We need the coil for one pole of an eight-pole stepping motor. Measure from the motor's axis and from the middle of the pole's length.

The insulated pole is 8.6 mm wide and 44.9 mm long over its end insulators, with edges rounded to 1 mm. Inside radius 29 mm the pole widens to a toothed end almost 20 mm across. The coil may lie between radius 29 and 37.7 mm. The next pole stands 45 degrees away with the same coil, and a 1.8 mm winding needle must still pass between the two when the last turn goes on.

A connection board, 1.2 mm thick, has its underside 28.25 mm from the middle. It takes the coil's ends in two 1.1 mm holes at radius 32.4 mm, 7 mm apart. It joins four coils a phase as two pairs in parallel, so a phase current of 6 A puts 3 A in each coil, for hours at 40 °C. Yearly need: 160,000.

Three amperes for hours asks for thick wire; the needle asks for a thin coil. Enamelled copper of 0.83 mm has 0.54 mm², so it runs at 5.5 A/mm². Fifty-two turns in six layers build up 5.7 mm beside the pole. At radius 29 that leaves a lane of 3.7 mm to the next coil, twice the needle's thickness.

The coil is wound directly on its insulated pole, since a finished coil could not pass over the pole's wider toothed end. Its eye is therefore the pole's own 8.6 by 44.9 mm with 1 mm corners. The outer face follows a 37.7 mm radius to use the slot's full depth.

The end turns reach 28.15 mm from the middle, just under the board. Both wire ends rise at radius 32.4 mm, 7 mm apart, and stand 1 mm through the board for soldering.

The part in build123d (millimetres):

```python
"""Stator coil. 52 turns in six layers; both ends rise into the board. Copper fills a third of a slot, and a lane of 3.7 stays for the needle."""

from build123d import *

STACK_L = 45.5
REGISTER_H = 1.5
POLE_W = 8
SHOE_R = 29
YOKE_R = 39
POLE_L = STACK_L - 2 * REGISTER_H
SLOT_COAT = 0.3  # room for the slots' epoxy insulation
FORM_T = 1.2
FORM_R = 1
LIP_H = 7
SKIRT_T = 1
COIL_IN, COIL_OUT, COIL_EYE = SHOE_R, YOKE_R - SLOT_COAT - SKIRT_T, POLE_W + 2 * SLOT_COAT
COIL_BUILD, COIL_WIRE = 5.7, 0.83
TAIL_AT = 32.4
TAIL_PITCH = 7
UP = (Align.CENTER, Align.CENTER, Align.MIN)
CUT = Mode.SUBTRACT

eye = POLE_L + 2 * FORM_T
with BuildPart() as coil:
    with BuildSketch(Plane.YZ.offset(COIL_IN)):
        RectangleRounded(COIL_EYE + 2 * COIL_BUILD, eye + 2 * COIL_BUILD, COIL_BUILD + FORM_R)
        RectangleRounded(COIL_EYE, eye, FORM_R, mode=CUT)
    extrude(amount=YOKE_R - COIL_IN)
    Cylinder(COIL_OUT, 2 * eye, rotation=(0, 0, 180), mode=Mode.INTERSECT)
    with Locations((TAIL_AT, 0, eye / 2 + 1)), GridLocations(0, TAIL_PITCH, 1, 2):
        Cylinder(COIL_WIRE / 2, LIP_H, align=UP)

result = coil.part
```
